This hollow shaft takes the last axis's drive along a robot's forearm: up to 25 N m at about 3,000 rpm. Positions are from the bevel gears' apex. Its gear sits from 39 mm, where the shaft begins, to 61; its pulley is centred at 1,065.5. It runs in 35 mm ball bearings at 61 to 75, 99 to 113 and 1,078.5 to 1,088.5, where it ends; the front pair must hold it lengthwise. Seal lips touch it at 115 to 122 and 181.5 to 188.5. A tube of 40 mm bore surrounds it from 180.5 to 1,051.5. Inside turns a 20 mm shaft on needle bearings of 26 mm outside diameter and 16 long, which begin at 43, 113 and 998.5, and thrust washers on that shaft run against both ends. Sixty a year are needed.

Precision tube of C45, 35 outside and 24 inside, leaves 2.5 mm to the outer tube and 2 mm to the inner shaft. Taken as pinned over 977 mm, it would whirl at about 5,400 rpm, well above 3,000.

Each end is bored to 26 mm for 90 mm, which places the inner needle bearings and leaves a 4.5 mm wall. The standard 10 × 8 key for a 35 shaft needs a seat 5 deep and would break through. A 5 × 5 key needs 3, and leaves 1.5. It bears 24.5 N m / 17.5 mm / (15 × 2 mm) = 47 MPa.

Two circlip grooves at 75 and 97.4 sit between the front bearings and locate the tube both ways. The outside is ground to 35.01 for the bearings, after induction hardening under the seals. The ends are ground too, since washers run on them and the length sets the inner shaft's end play.

The model, in CadQuery:

```python
"""A6 tube."""

import math
import cadquery as cq

FOREARM_LENGTH = 1100
K5 = 0.01  # the hollow shafts are ground to k5, this much over size, for their ball bearings
REAR_X = -240
CROSS_X = -243.5  # cross shafts in the fork's root: belts of 744 on 32 teeth, with 1 of slack for their idlers to take up
KEY_WIDE, KEY_SHAFT = 5, 3
CLIP_GROOVE, CLIP_SLOT = 33, 1.6
DRILL_POINT = 140
KEY_LONG = 20  # at their peaks A5's keys bear 67 MPa, A6's 47 and A4's 29

CARTRIDGE_BEARINGS = (61, 99)
SPACER_ENDS = (CARTRIDGE_BEARINGS[0] + 14, CARTRIDGE_BEARINGS[1])
QUILL_D = 35
QUILL_BORE = 24
NEEDLE_D = 26
LARGE_GEAR_Z = 39
QUILL_CLIPS = (SPACER_ENDS[0], SPACER_ENDS[1] - CLIP_SLOT)  # two circlips between the inner races hold each hollow shaft both ways
MOTOR_FACE_Z = FOREARM_LENGTH + CROSS_X - REAR_X
A6_BELT_Z = MOTOR_FACE_Z - 31
SHIELD_BEARING = 8
NEEDLE_DEEP = 90

start = LARGE_GEAR_Z
end = MOTOR_FACE_Z - SHIELD_BEARING

piece = (
    cq.Workplane("XY", origin=(0, 0, start))
    .circle((QUILL_D + K5) / 2)
    .circle(QUILL_BORE / 2)
    .extrude(end - start)
)

# circlip grooves
for z in QUILL_CLIPS:
    groove = (
        cq.Workplane("XY", origin=(0, 0, z))
        .circle((QUILL_D + 1) / 2)
        .circle(CLIP_GROOVE / 2)
        .extrude(CLIP_SLOT)
    )
    piece = piece.cut(groove)

# keyways
keyways = (
    cq.Workplane("YZ", origin=(QUILL_D / 2 - KEY_SHAFT, 0, 0))
    .pushPoints([(0, 51), (0, A6_BELT_Z)])
    .slot2D(KEY_LONG, KEY_WIDE, 90)
    .extrude(KEY_SHAFT + 0.2)
)
piece = piece.cut(keyways)

# seats of the needle bearings
point = NEEDLE_D / 2 / math.tan(math.radians(DRILL_POINT / 2))
for z, inward in ((start, 1), (end, -1)):
    seat = (
        cq.Workplane("XZ")
        .polyline([
            (0, z - inward * 0.5),
            (NEEDLE_D / 2, z - inward * 0.5),
            (NEEDLE_D / 2, z + inward * NEEDLE_DEEP),
            (0, z + inward * (NEEDLE_DEEP + point)),
        ])
        .close()
        .revolve(360, (0, 0, 0), (0, 1, 0))
    )
    piece = piece.cut(seat)

result = piece
```
